To stop a compressor delivering, a piston pushes this part down and it holds the ring of a suction valve open.

Heights from the closed ring's upper face, all on one axis:
- Piston: its flat end, 11.94 mm wide, rests 23.8 mm up, with a 9 mm pin 4.5 mm long below it. It travels 2 mm.
- Valve seat: from 0 to 6 mm up. Three slots, 3 mm wide and 85° long between the centres of their round ends, lie on a 10 mm radius.
- At rest the part clears the ring by 0.5 to 1.5 mm.
- Return spring: 12.2 mm outside, standing on the seat, pushes the part up. If the piston is out, the part can rise 3.7 mm and must not leave the slots.
- It works inside a 24 mm hexagon.
- Load: 362 N at each operation, for 200,000 operations.
- Oily air to 200 °C.

Make 2,000 a year.

Three legs through three slots, pushed from one hub: a flat star with its prongs bent down does this in one piece. I laser-cut it from 1.5 mm C45, bend it, harden it and grind the tips level, so that all three share the load.

The prongs are 5 mm wide at 9.8 mm mean radius, and their corners stay inside the 3 mm slots. They take up less than a third of each slot's length, which leaves the rest for air. At 23 mm high the part clears the ring by 0.8 mm. Raised 3.7 mm, the tips are still 1.5 mm inside the slots.

The 9.2 mm hole fits the pin, and the 13.5 mm hub covers piston end and spring. The inside bend radius is 2.25 mm.

Each prong carries 121 N. As a beam from the piston's edge, it sees 121 × 3.8 / (5 × 1.5² / 6) = 245 MPa. With the notch at its root and sliding tips I estimate about 480 MPa, so R 0.75 blends ease the roots and the life must be tested.

The part in FreeCAD (millimetres):

```python
"""Finger piece. z = 0 is the hub's upper face, at rest 23.8 mm above the closed ring; the prongs point down."""

import math

import FreeCAD as App
import Part
from FreeCAD import Vector

SLOTS = 3
FINGER_R = 9.8
FINGER_T = 1.5
FINGER_W = 5
FINGER_H = 23
FINGER_BEND = 2.25
FINGER_HUB = 13.5
FINGER_HOLE = 9.2
FINGER_BLEND = FINGER_T / 2  # from hub to prong; it runs out before the bend

# Prong profile, in the XZ direction at one side of the prong
outer_x = FINGER_R + FINGER_T / 2
inner_x = outer_x - FINGER_T
outer_bend = FINGER_BEND + FINGER_T
bend_x = outer_x - outer_bend
bend_z = -outer_bend


def point(x, z):
    return Vector(x, -FINGER_W / 2, z)


def bend(radius):
    """Quarter arc from the top of the bend to its outside."""
    mid = radius * math.sqrt(0.5)
    return Part.Arc(
        point(bend_x, bend_z + radius),
        point(bend_x + mid, bend_z + mid),
        point(bend_x + radius, bend_z),
    ).toShape()


def line(start, end):
    return Part.LineSegment(point(*start), point(*end)).toShape()


profile = Part.Wire([
    line((0, 0), (bend_x, 0)),
    bend(outer_bend),
    line((outer_x, bend_z), (outer_x, -FINGER_H)),
    line((outer_x, -FINGER_H), (inner_x, -FINGER_H)),
    line((inner_x, -FINGER_H), (inner_x, bend_z)),
    bend(FINGER_BEND),
    line((bend_x, -FINGER_T), (0, -FINGER_T)),
    line((0, -FINGER_T), (0, 0)),
])
prong = Part.Face(profile).extrude(Vector(0, FINGER_W, 0))

hub = Part.makeCylinder(FINGER_HUB / 2, FINGER_T, Vector(0, 0, -FINGER_T))
prongs = [prong.rotated(Vector(0, 0, 0), Vector(0, 0, 1), i * 360 / SLOTS) for i in range(SLOTS)]
fingers = hub.multiFuse(prongs).removeSplitter()

# Upright edges where the prongs leave the hub
blend_edges = [
    e for e in fingers.Edges
    if isinstance(e.Curve, Part.Line) and abs(e.CenterOfMass.z + FINGER_T / 2) < 1e-4
]
fingers = fingers.makeFillet(FINGER_BLEND, blend_edges)
fingers = fingers.cut(Part.makeCylinder(FINGER_HOLE / 2, FINGER_T, Vector(0, 0, -FINGER_T)))

result = fingers
Part.show(result)
```
